On a 1:12 model racing catamaran, a cover on the starboard deck forms the engine housing and an open cockpit for one driver. Measure x forward from a line 8.5 mm aft of the transom's top edge, heights from the deck, and widths from the cover's own centre line.

Requirements:
- It stands on a flat ABS deck whose floor is also the cockpit's. There is room for 36 mm inboard as far as x 190, closing to 23 mm at x 245, and 34.5 mm outboard.
- The deck's transom slopes forward by 0.28 mm per mm of height, and its top edge is rounded to a 2 mm radius; the cover's back continues the slope.
- The driver, 50 mm wide over the arms, reaches from x 160 to 217 and goes in from above after the cover is fixed.
- An exhaust pipe leaves the back 13 mm up, in a rubber collar with a 13 mm neck.
- A 3 mm aerial tube rises vertically through the top at x 41.
- Spray caught inside must run out toward the centre of the boat.
- 1,500 a year, outdoors.

This is a light, hollow, decorative cover glued to ABS, so ABS sheet thermoformed to a 1 mm wall suits it. It is painted, because bare ABS chalks and turns brittle in sunlight. Every flank leans inward as it rises, which lets the shell leave its tool.

It is 68 mm wide and runs from x 8 to 253. The rounded nose follows the closing space inboard. The cockpit opening spans x 159.5 to 221 and is 52 mm wide at the driver's shoulders, narrowing to 40 mm in front. That leaves about 1 mm beside each arm.

A flat-topped ridge rises from 35 mm aft to 45 mm behind the driver's head. It gives the aerial's 3.1 mm hole a nearly level seat. The back has a 13 mm hole for the pipe's collar. The back's foot stands over the transom's rounded edge, which falls away by up to 0.7 mm beneath it, too far for a plain thin bond line to close. Gap-filling ABS cement therefore fills that wedge when the cover is fixed. Paint is kept off the foot and scraped from the deck beneath it, because the cement must meet bare ABS. The filling is smoothed flush with the back and, once hard, touched in with the cover's paint.

Two 4 mm scuppers pierce the inboard flank at x 18 and 27. They reach down to the deck, so no puddle stays behind them.

CAD program (FreeCAD, mm):

```python
"""Starboard fairing."""

import math
import FreeCAD as App
import Part
from FreeCAD import Vector

SKIN = 1.1                            # wall of the deck; the cover's own is FAIRING_SKIN
GLUE = 0.1                            # bond line; under the back's foot, gap-filling cement also fills the wedge over the deck's rounded edge
RIM_Z = 58.4
TRANSOM_X = 2
SET_IN = 0.4                          # with TRANSOM_X and SKIN, places the transom's outer face at RIM_Z
DECK_RAKE = 0.28
DECK_Z = 84                           # top of the deck; this, RIM_Z and PIPE_Z are heights above the boat's keels
FAIRING_SKIN = 1
FAIRING_HALF_WIDTH, FAIRING_NOSE = 33, 252
PLINTH_HEIGHT, BULKHEAD_X, BULKHEAD_RAKE = 3, 156, 0.12
SPINE = [(20.5, 5.5, 34), (142.5, 8, 44)]          # (x, half width, height)
COCKPIT_X, COCKPIT_HALF_WIDTH = (159.5, 221), (26, 20)
SCUPPERS_X, SCUPPER_Z, SCUPPER_D = (18, 27), 0.7, 4       # let spray out of the inboard flank, at deck level
PIPE_Z = 97
COLLAR_NECK = 13
AERIAL_X = 41
AERIAL_D = 3


def line(a, b):
    return Part.makeLine(Vector(*a), Vector(*b))


def bezier(*poles):
    curve = Part.BezierCurve()
    curve.setPoles([Vector(*p) for p in poles])
    return curve.toShape()


def eased(points, setbacks):
    """A closed wire through points, with each corner rounded over its setback."""
    points, ends = [Vector(*p) for p in points], []
    for i, (p, back) in enumerate(zip(points, setbacks)):
        before, after = points[i - 1] - p, points[(i + 1) % len(points)] - p
        ends.append([p + leg * (min(back, 0.45 * leg.Length) / leg.Length) for leg in (before, after)])
    edges = []
    for i, (p, (a, b)) in enumerate(zip(points, ends)):
        edges += [bezier(a, p, b), line(b, ends[(i + 1) % len(points)][0])]
    return Part.Wire(edges)


def slab(z0, z1):
    return Part.makeBox(800, 300, z1 - z0, Vector(-50, -150, z0))


def arch(x, half, high, full, lean=0):
    """An arch over the deck, across x; full 0.55 is an ellipse. It leans by lean, and runs on below the deck."""
    at = lambda y, z: Vector(x + lean * z, y, z)
    foot = half + 0.3
    return Part.Wire([line(at(foot, -3), at(half, 0)),
                      bezier(at(half, 0), at(half - 0.1 * full * high, full * high), at(full * half, high), at(0, high)),
                      bezier(at(0, high), at(-full * half, high), at(0.1 * full * high - half, full * high), at(-half, 0)),
                      line(at(-half, 0), at(-foot, -3)),
                      line(at(-foot, -3), at(foot, -3))])


def coaming(grow, aft, half, nose, z_aft, z_nose, edge=0):
    """One tier of the cockpit surround: straight sides and a rounded nose, with a top that slopes."""
    def outline(out, z):
        w, n = half + grow + out, nose + grow + out
        at = lambda x, y: Vector(x, y, z(x))
        mid = BULKHEAD_X + 4
        return Part.Wire([line(at(aft, w), at(mid, w)),
                          bezier(at(mid, w), at(n - 38, w), at(n, 0.62 * w), at(n, 0)),
                          bezier(at(n, 0), at(n, -0.62 * w), at(n - 38, -w), at(mid, -w)),
                          line(at(mid, -w), at(aft, -w)),
                          line(at(aft, -w), at(aft, w))])
    top = lambda x: z_aft + (z_nose - z_aft) * (x - aft) / (nose - aft) + grow
    tier = Part.makeLoft([outline(0.3, lambda x: -2), outline(-0.14 * z_aft, top)], True, True)
    if edge:
        top_face = max(tier.Faces, key=lambda f: f.CenterOfMass.z)
        tier = tier.makeFillet(edge, top_face.Edges)
    return tier


def spine(grow):
    """The ridge along the top of a fairing."""
    ends = []
    for (x, half, high), lean in zip(SPINE, (0.5, -0.5)):
        x, half, high = x - math.copysign(grow * 0.6, lean), half + grow * 0.75, high + grow
        ends.append(eased([(x - lean * drop, way * (half + 0.3 * drop), high - drop) for way, drop in ((1, 12), (1, 0), (-1, 0), (-1, 12))],
                          [0.3, 2.5 + grow, 2.5 + grow, 0.3]))
    return Part.makeLoft(ends, True, True)


def fairing_body(grow, skirt=0):
    """A fairing as a solid on z = 0: grow 0 is its inside, FAIRING_SKIN its outside; skirt is what is trimmed off below."""
    back = TRANSOM_X + SET_IN - SKIN + DECK_RAKE * (DECK_Z - RIM_Z) + (FAIRING_SKIN - grow) * math.hypot(1, DECK_RAKE)
    hump = lambda *rows: Part.makeLoft([arch(x, half + grow, high + grow, full, lean) for x, half, high, full, lean in rows], True, True)
    body = hump((0, 31.8, 30, 0.56, 0), (BULKHEAD_X + grow, 31.3, 25, 0.62, -BULKHEAD_RAKE))                     # engine cover
    body = body.fuse(hump((0, 20, 26.5, 0.7, 0), (BULKHEAD_X + 1.2 + grow, 25.5, 37, 0.76, -BULKHEAD_RAKE)))      # headrest
    body = body.fuse(spine(grow))
    body = body.fuse(coaming(grow, 0, FAIRING_HALF_WIDTH, FAIRING_NOSE, PLINTH_HEIGHT, PLINTH_HEIGHT))            # plinth
    body = body.fuse(coaming(grow, BULKHEAD_X - 10, FAIRING_HALF_WIDTH - 2.2, FAIRING_NOSE - 4, 11, 7, grow))     # cockpit rim
    body = body.fuse(hump((207 - grow, 22.5, 18, 0.5, 0.5), (224, 20, 15.5, 0.5, 0), (240 + grow, 10, 6, 0.5, 0)))  # instrument hood
    body = body.removeSplitter()
    profile = [(-10, -5), (back - 5 * DECK_RAKE, -5), (back + 50 * DECK_RAKE, 50), (-10, 50), (-10, -5)]
    behind = Part.Face(Part.makePolygon([Vector(x, -50, z) for x, z in profile])).extrude(Vector(0, 100, 0))
    return body.cut(behind).cut(slab(-10, grow - FAIRING_SKIN - skirt))


def fairing_back(z):
    return TRANSOM_X + SET_IN - SKIN + DECK_RAKE * (z - GLUE - RIM_Z)


def facing(point, axis):
    return App.Placement(Vector(*point), App.Rotation(Vector(0, 0, 1), Vector(*axis)))


def drill(place, d, reach=4):
    """A hole through a wall, at a place whose z is its axis."""
    return Part.makeCylinder(d / 2, 2 * reach, place.multVec(Vector(0, 0, -reach)), place.Rotation.multVec(Vector(0, 0, 1)))


PIPE_HOLE = (facing((fairing_back(PIPE_Z), 0, PIPE_Z - DECK_Z - GLUE), (-1, 0, 0)), COLLAR_NECK)
AERIAL_HOLE = (facing((AERIAL_X, 0, SPINE[0][2] + 2), (0, 0, 1)), AERIAL_D + GLUE)
STARBOARD_FAIRING_HOLES = [PIPE_HOLE, AERIAL_HOLE,
                           *((facing((x, FAIRING_HALF_WIDTH + FAIRING_SKIN, SCUPPER_Z), (0, 1, 0)), SCUPPER_D) for x in SCUPPERS_X)]


def cockpit(z0, z1):
    (aft, front), (wide, narrow) = COCKPIT_X, COCKPIT_HALF_WIDTH
    plan = [(front, narrow), (aft + 30, wide), (aft, wide), (aft, -wide), (aft + 30, -wide), (front, -narrow), (front, narrow)]
    opening = Part.Face(Part.makePolygon([Vector(x, y, z0) for x, y in plan])).extrude(Vector(0, 0, z1 - z0))
    return opening.makeFillet(4.5, [e for e in opening.Edges if e.BoundBox.ZLength > 1])


holes = STARBOARD_FAIRING_HOLES

shell = fairing_body(FAIRING_SKIN).cut(fairing_body(0))
shell = shell.cut(cockpit(PLINTH_HEIGHT + 2, 30))
for place, d in holes:
    shell = shell.cut(drill(place, d, 5))

result = shell
Part.show(result)
```
